This is the shaft of a 200 W servo motor, up to 5,000 rpm. Depths run aft from the mounting face.

- Output end: 11 h6, tip at −30, key 4 × 4 × 18, M4 thread. It takes 245 N radial at −15, 98 N thrust and 1.91 N m.
- Front bearing: bore 12, from 0.7 to 10.7, inner ring 18.4 outside.
- Magnet cores and brass balance rings: bore 14 (cores H7, rings H6), from 15.3 to 48.7, pressed on from behind; they get hot.
- Rear bearing: bore 10, from 51.3 to 59.3, inner ring 15.1 outside.
- The shaft then passes a 9 mm hole. An encoder hub of bore 6 is clamped on a shim whose front face is at 67.6; the hub's bore ends at 72.5, and its M3 screw reaches forward to 66.1.

The encoder reads lines 36 µm apart, so everything must run true. We make 50,000 a year.

True running decides the process: I turn C45 from bar, mill the key seat, and grind the fits between the two 60 degree centres, which also lead into the end threads.

The steps fall away from one 16.5 mm collar. It backs the front bearing below the 18.4 mm ring and stops the balance ring at 15.3. Behind it, everything slides on from the rear.

The core seat is 14.032 mm. Brass grows about 0.013 mm more than steel over 100 K on this diameter, so a lighter fit could free the rings. A 13 mm shoulder backs the rear bearing and still passes the cores. The journals are 12.004 and 10.004. An 8 mm tail and a 5.98 mm stub carry the hub; the stub ends at 71.8, so the screw clamps the hub on its shim and not on the shaft's end.

No wheel can grind a sharp inner corner, though the model still draws one at each bearing's shoulder and at the balance ring's. The 0.3 mm chamfers of bearings and balance ring clear a corner radius of up to 0.2 mm, but the shim has a square edge and only 0.01 mm of play round the stub: it would ride on the radius and tilt the hub. So the stub has an undercut at its foot, 0.2 mm deep and 0.8 mm wide, from 67.6 to 68.4. The shim can sink into it sideways, so the undercut also dips 0.1 mm into the tail's face, which keeps its own corner clear of the shim. A flat land 0.5 mm wide is left for the shim to lie on.

Bending at the front bearing is 245 × 20.7 = 5,070 N mm, or 30 MPa on 12 mm.

The part in build123d (millimetres):

```python
"""Shaft."""

from math import radians, tan
from build123d import *

PILOT_H = 3
SHAFT_D, SHAFT_OUT, SHAFT_PLAY = 11, 30, 0.005
KEY_W, KEY_L, KEY_SEAT, KEY_SETBACK, KEY_GRIP = 4, 18, 2.5, 2, 0.02  # seat P9
FRONT_L = 19.5
STATOR_L = 25
STOCK = 0.5
CAST_FILLET = 1
LEAD_IN = 0.3
PITCH = {2: 0.4, 2.5: 0.45, 3: 0.5, 4: 0.7}
FRONT_BEARING = (12, 32, 10, 18.4)  # 6201
REAR_BEARING = (10, 26, 8, 15.1)  # 6000
FRONT_BEARING_AT, REAR_BEARING_AT = 0.7, 51.3
JOURNAL_GRIP = 0.004
CORE_BORE = 14
CORE_L = 28.4
CORE_GRIP = 0.032
CORE_AT = FRONT_L + (STATOR_L - CORE_L) / 2
BALANCE_T = 2.5
COLLAR_D, REAR_COLLAR_D, TAIL_D, STUB_D, STUB_PLAY = 16.5, 13, 8, 6, 0.02
NOSE_THREAD, STUB_THREAD = (4, 8, 11.5), (3, 7, 10)  # size, thread depth, drill depth
HUB_AT = 68.1
HUB_BORE_L = 4.4
HUB_END_PLAY = 0.7
HUB_SHIM_T = 0.5
UNDERCUT_DEPTH, UNDERCUT_W, UNDERCUT_DIP = 0.2, 0.8, 0.1  # at the stub's foot; the dip goes into the tail's face


def section(points, rounded=(), radius=CAST_FILLET):
    """A half section (r, z) to revolve, with the numbered corners rounded."""
    with BuildSketch(Plane.XZ) as half:
        with BuildLine():
            Polyline(*points, close=True)
        make_face()
        if rounded:
            fillet([half.vertices().sort_by_distance(points[k])[0] for k in rounded], radius)
    return half.sketch


SHAFT_END_AT = HUB_AT + HUB_BORE_L - HUB_END_PLAY
SHAFT_STEPS = [
    (SHAFT_D - SHAFT_PLAY, -PILOT_H),
    (FRONT_BEARING[0] + JOURNAL_GRIP, FRONT_BEARING_AT + FRONT_BEARING[2]),
    (COLLAR_D, CORE_AT - BALANCE_T),
    (CORE_BORE + CORE_GRIP, CORE_AT + CORE_L + BALANCE_T + 1),
    (REAR_COLLAR_D, REAR_BEARING_AT),
    (REAR_BEARING[0] + JOURNAL_GRIP, REAR_BEARING_AT + REAR_BEARING[2] + STOCK),
    (TAIL_D, HUB_AT - HUB_SHIM_T),
    (STUB_D - STUB_PLAY, SHAFT_END_AT),
]
CENTRE_MOUTH = 0.5  # countersink beyond each end thread


def shaft_profile(steps):
    """The shaft's outline (r, z), with a lead-in on the outer corner of every step."""
    points, start, collar = [], -SHAFT_OUT, steps.index(max(steps))
    for k, (d, end) in enumerate(steps):
        rises, falls = k <= collar, k >= collar
        points += [(d / 2 - LEAD_IN, start), (d / 2, start + LEAD_IN)] if rises else [(d / 2, start)]
        points += [(d / 2, end - LEAD_IN), (d / 2 - LEAD_IN, end)] if falls else [(d / 2, end)]
        start = end
    return points


def tapped_centre(thread, at, way):
    size, depth, drilled = thread
    r, core = size / 2, (size - PITCH[size]) / 2
    return section([(x, at + way * z) for x, z in ((0, 0), (r + CENTRE_MOUTH, 0), (r, CENTRE_MOUTH / tan(radians(30))), (r, depth), (core, depth), (core, drilled), (0, drilled + core / tan(radians(59))))])


def undercut(r, at):
    """Clears the foot of a ground step, so that a square edge lies flat on the shoulder."""
    inner, outer, end = r - UNDERCUT_DEPTH, r + UNDERCUT_DEPTH, at + UNDERCUT_W
    return section([(inner, at - UNDERCUT_DIP), (outer, at), (outer, end + UNDERCUT_DEPTH), (inner, end - UNDERCUT_DEPTH)])


with BuildPart() as shaft:
    revolve(section([(0, -SHAFT_OUT), *shaft_profile(SHAFT_STEPS), (0, SHAFT_END_AT)]), Axis.Z)
    revolve(tapped_centre(NOSE_THREAD, -SHAFT_OUT, 1), Axis.Z, mode=Mode.SUBTRACT)
    revolve(tapped_centre(STUB_THREAD, SHAFT_END_AT, -1), Axis.Z, mode=Mode.SUBTRACT)
    revolve(undercut((STUB_D - STUB_PLAY) / 2, HUB_AT - HUB_SHIM_T), Axis.Z, mode=Mode.SUBTRACT)
    with BuildSketch(Plane.XZ.offset(SHAFT_D / 2 - KEY_SEAT)):
        with Locations((0, KEY_SETBACK + KEY_L / 2 - SHAFT_OUT)):
            SlotOverall(KEY_L, KEY_W - KEY_GRIP, rotation=90)
    extrude(amount=KEY_W, mode=Mode.SUBTRACT)

result = shaft.part
```
